The head shell of a waiter figure: a smooth white helmet with a dark face. It houses a display and a speaker, and must take a 50 N tug from a child.

Datum: the neck's axis, and the top of the flange the head stands on.
- The flange is 74 mm across, with four 5.5 mm holes on 32 × 48 mm (across × fore and aft). Screws come from below.
- The neck tube, 25 mm in diameter, rises 139 mm into the head.
- The display is 128 × 32 mm, centred 119 mm up, its front 67 mm ahead of the axis. With its 132 mm wide bracket it goes in and out from the front.
- A tinted panel covers the face from outside and follows the shell.
- The speaker is 50 mm across and 18 mm deep. It needs a flat seat at the back, 137 mm up.

150 a year.

A head is nearly closed, and its foot is narrower than its middle, so it can't be drawn off a solid tool. Rotational moulding makes it hollow in one piece, with no seam across the face. I choose PA6 with a 3 mm wall, painted white.

The shell is 283 mm high and 236 mm across, and rises to a point. Its axis lies 10 mm behind the neck. A flat at the back, about 80 mm wide, seats the speaker behind 19 holes of 4 mm.

After moulding, a 170 × 72 mm window is routed in the face; display and bracket pass through it. The foot gets a 26 mm hole for the neck and four for M5 rivet nuts. These give the screws from below a metal thread that a 3 mm wall could not hold.

The model, in build123d:

```python
"""Helmet. It faces -y, and its own axis is x = y = 0; the neck's axis lies at y = -10, and the flange's top at z = 1219."""

import functools
import math
from build123d import *

RIVET_NUT_D = 7
NUT_HEAD = 1
HEAD_Y, HEAD_WALL, HEAD_EDGE_R = 10, 3, 6
HELMET = [(60, 1219), (70, 1238), (92, 1274), (113, 1318), (118, 1360), (111, 1405), (88, 1448), (50, 1479), (16, 1496), (0, 1502)]
HEAD_FOOT = HELMET[0][1]
VISOR_Z = 1345
VISOR_TILT = 13
WINDOW, WINDOW_UP, WINDOW_R = (170, 72), 6, 14  # behind the visor
HEAD_FLAT, SPEAKER_Z, SOUND_HOLE, SOUND_RINGS = 111, 1356, 4, [(0, 1), (8, 6), (16, 12)]  # the speaker's seat; radius and count of its holes
HEAD_SCREWS = (32, 48)
CORE_D = 25
SIDES = (1, -1)
FLIP = Rot(180, 0, 0)


def slab(x0, x1, y0, y1, z0, z1):
    return Solid.make_box(x1 - x0, y1 - y0, z1 - z0, Plane((x0, y0, z0)))


def corners(length, width):
    return [(a * length / 2, b * width / 2) for a in SIDES for b in SIDES]


def polar(diameter, angles):
    return [(diameter / 2 * math.cos(math.radians(a)), diameter / 2 * math.sin(math.radians(a))) for a in angles]


def turned(*outline):
    """A body of revolution about z, from radii and heights."""
    return Solid.revolve(Face(Wire.make_polygon([(r, 0, z) for r, z in outline])), 360, Axis.Z)


def hanging(points, z):
    return [Pos(x, y, z) * FLIP for x, y in points]


def nut_holes(seats, d, wall):
    """Countersunk holes for rivet nuts; each seat's z points out of the wall."""
    hole = turned((0, 0.5), (d / 2 + NUT_HEAD + 0.5, 0.5), (d / 2, -NUT_HEAD), (d / 2, -wall - 1), (0, -wall - 1))
    return [seat * hole for seat in seats]


VISOR_PLACE = Pos(0, 0, VISOR_Z) * Rot(VISOR_TILT, 0, 0)
HELMET_NUTS = hanging([(x, y - HEAD_Y) for x, y in corners(*HEAD_SCREWS)], HEAD_FOOT)
SOUND_SEATS = [Plane((x, HEAD_FLAT, SPEAKER_Z + z), z_dir=(0, 1, 0)).location for r, count in SOUND_RINGS for x, z in polar(2 * r, range(0, 360, 360 // count))]


@functools.cache
def helmet_body(wall):
    """The helmet, solid; wall: how far inside its skin."""
    skin = Edge.make_spline([Vector(*p) for p in HELMET])
    points = [skin @ (k / 16) + (skin % (k / 16)).rotate(Axis.Z, 90) * wall for k in range(16)] + [Vector(0, HELMET[-1][1] - wall)]
    start = points[0] - (skin % 0) * 10
    with BuildPart(mode=Mode.PRIVATE) as body:
        with BuildSketch(Plane.XZ) as half:
            with BuildLine():
                Spline(start, *points)
                Polyline(points[-1], (0, start.Y), start)
            make_face()
            split(bisect_by=Plane.XZ.offset(-HEAD_FOOT - wall), keep=Keep.BOTTOM)
            fillet(half.vertices().sort_by(Axis.X)[-1], HEAD_EDGE_R - wall)
        revolve()
    return body.part.rotate(Axis.Z, 50)


def helmet_room(wall):
    """The same with a flat at the back, for the speaker."""
    return helmet_body(wall) & slab(-200, 200, -200, HEAD_FLAT - wall, 0, 2000)


def helmet_window():
    with BuildSketch(Plane.XZ, mode=Mode.PRIVATE) as window:
        with Locations((0, WINDOW_UP)):
            RectangleRounded(*WINDOW, WINDOW_R)
    return window.sketch.face()


with BuildPart() as helmet:
    add(helmet_room(0))
    add(helmet_room(HEAD_WALL), mode=Mode.SUBTRACT)
    extrude(VISOR_PLACE * helmet_window(), amount=200, mode=Mode.SUBTRACT)
    with BuildSketch(Plane.XY.offset(HEAD_FOOT)):
        with Locations((0, -HEAD_Y)):
            Circle(CORE_D / 2 + 0.5)
    extrude(amount=HEAD_WALL + 1, mode=Mode.SUBTRACT)
    add(nut_holes(HELMET_NUTS, RIVET_NUT_D, HEAD_WALL), mode=Mode.SUBTRACT)
    with Locations(*SOUND_SEATS):
        Cylinder(SOUND_HOLE / 2, 3 * HEAD_WALL, mode=Mode.SUBTRACT)

result = helmet.part
```
